This plate carries two screwdriving spindles and two ball bushes on a vertical slide. Datum: x from the column's guide face (the head lies at negative x), y from the column's middle, z from the plate's underside.

- Head plate: face at x -45. M6 screws reach 12 mm in at y -95, -45 and 5; 6 mm dowels reach 14 mm in at y -70 and 28; all at z 10.
- Spindle housings, from below: 36 mm pilots at (-177.6, -74.2) and (-232.4, -49.8), four M4 each on a 45 mm circle, the first at 21 degrees.
- Ball bushes, from below: 32 mm at (-250, 15) and (-110, -85), four M5 each on a 43 mm circle at 45 degrees.
- A rib on top: M6 screws from below at (-170, 28) and (-70, 28).

Each spindle pushes up with 145 N, each bush with 32 N. A cover limits us to x -305 and y ±140. 20 a year.

The four seats must be parallel and truly spaced, or the slide binds. I mill the plate from 6061 and bore all four in one set-up, each with a 0.5 mm lead-in.

It is 240 x 155 x 20 mm. The root moment is 290 N x 160 mm plus 32 N x 205 and 32 N x 65, about 55 N m. A 155 x 20 section has 10,300 mm³, so the stress is about 5 MPa. Stiffness matters more, and 20 mm also leaves 7 mm of metal above and below the 6 mm dowels in the back edge.

The outline wraps the seats: 24 mm remains between the spindle bores, and at least 9 mm from any seat to an edge. The M6 threads in the back edge are 14 mm deep and the dowel holes 17. M4 and M5 threads go right through, and the rib's screws get 6.6 mm clearance holes. The two front corners are rounded to 10 mm.

The part in CadQuery (millimetres):

```python
"""Spindle plate."""

from math import cos, radians, sin, tan
import cadquery as cq

PITCH = {3: 0.5, 4: 0.7, 5: 0.8, 6: 1, 8: 1.25, 10: 1.5, 12: 1.75, 16: 2}
CORE = {3: 2.5, 4: 3.3, 5: 4.2, 6: 5, 8: 6.8, 10: 8.5, 12: 10.2, 16: 14}
CLEAR = {3: 3.4, 4: 4.5, 5: 5.5, 6: 6.6, 8: 9, 10: 11, 12: 13.5, 16: 17.5}
HEAD_DOWEL_D = 6
CARRIAGE_H = 30
HEAD_T = 15
HEAD_FRONT = -CARRIAGE_H - HEAD_T
DECK_PLATE_T = 20
DECK_FRONT = -285
DECK_Y = (-115, 40)
DECK_SCREWS_Y, DECK_DOWELS_Y, DECK_DOWEL_DEPTH = (-95, -45, 5), (-70, 28), 14
RIB_Y = 28
RIB_SCREWS_X = (-170, -70)
SPINDLE_MIDDLE = (-205, -62)
SPINDLE_LINE = -24
SPINDLE_PITCH = 60


def on_line(pitch):
    """Plan positions of the two spindles, pitch apart."""
    return [(SPINDLE_MIDDLE[0] + s * pitch / 2 * cos(radians(SPINDLE_LINE)), SPINDLE_MIDDLE[1] + s * pitch / 2 * sin(radians(SPINDLE_LINE))) for s in (1, -1)]


def circle(diameter, count=4, first=45, about=(0, 0)):
    """Plan positions on a pitch circle."""
    turns = [radians(first + k * 360 / count) for k in range(count)]
    return [(about[0] + diameter / 2 * cos(t), about[1] + diameter / 2 * sin(t)) for t in turns]


SPINDLE_AT = on_line(SPINDLE_PITCH)
HOUSING_D = 36
HOUSING_PCD = 45
GUIDES_AT = [(-250, 15), (-110, -85)]
BUSH_D = 32
BUSH_PCD = 43


def sink(y, profile):
    """The hole whose wall is profile, (radius, depth), into the head end of the plate at y."""
    return (
        cq.Workplane("XY", origin=(HEAD_FRONT, y, DECK_PLATE_T / 2))
        .polyline([(0, 0), *[(-depth, r) for r, depth in profile]])
        .close()
        .revolve(360, (0, 0, 0), (1, 0, 0))
    )


def point_of(d, depth):
    return [(d / 2, depth), (0, depth + d / 2 / tan(radians(59)))]


def drill_blind(y, d, depth):
    return sink(y, [(d / 2, 0), *point_of(d, depth)])


def tap_blind(y, m, depth):
    """Thread of that depth in a hole that is drilled three pitches deeper."""
    return sink(y, [(m / 2, 0), (m / 2, depth), (CORE[m] / 2, depth), *point_of(CORE[m], depth + 3 * PITCH[m])])


RIB_SCREWS = [(x, RIB_Y) for x in RIB_SCREWS_X]
HOUSING_SCREWS = [q for p in SPINDLE_AT for q in circle(HOUSING_PCD, first=45 + SPINDLE_LINE, about=p)]
BUSH_SCREWS = [q for p in GUIDES_AT for q in circle(BUSH_PCD, about=p)]


def through(points, d):
    """Cutters for holes right through the plate."""
    return cq.Workplane("XY").pushPoints(points).circle(d / 2).extrude(DECK_PLATE_T)


plate = (
    cq.Workplane("XY", origin=(DECK_FRONT, DECK_Y[0], 0))
    .box(HEAD_FRONT - DECK_FRONT, DECK_Y[1] - DECK_Y[0], DECK_PLATE_T, centered=False)
    .edges("|Z and <X")
    .fillet(10)
)

# Spindle and guide bores, with a lead at the bottom
plate = plate.cut(through(SPINDLE_AT, HOUSING_D)).cut(through(GUIDES_AT, BUSH_D))
plate = plate.faces("<Z").edges("%CIRCLE").filter(lambda e: e.IsClosed()).chamfer(0.5)

# Holes for the head plate and the rib
for y in DECK_SCREWS_Y:
    plate = plate.cut(tap_blind(y, 6, 14))
for y in DECK_DOWELS_Y:
    plate = plate.cut(drill_blind(y, HEAD_DOWEL_D, DECK_DOWEL_DEPTH + 3))
plate = plate.cut(through(RIB_SCREWS, CLEAR[6]))

# Threads for the spindle housings and the guide bushes
plate = plate.cut(through(HOUSING_SCREWS, 4)).cut(through(BUSH_SCREWS, 5))

result = plate
```
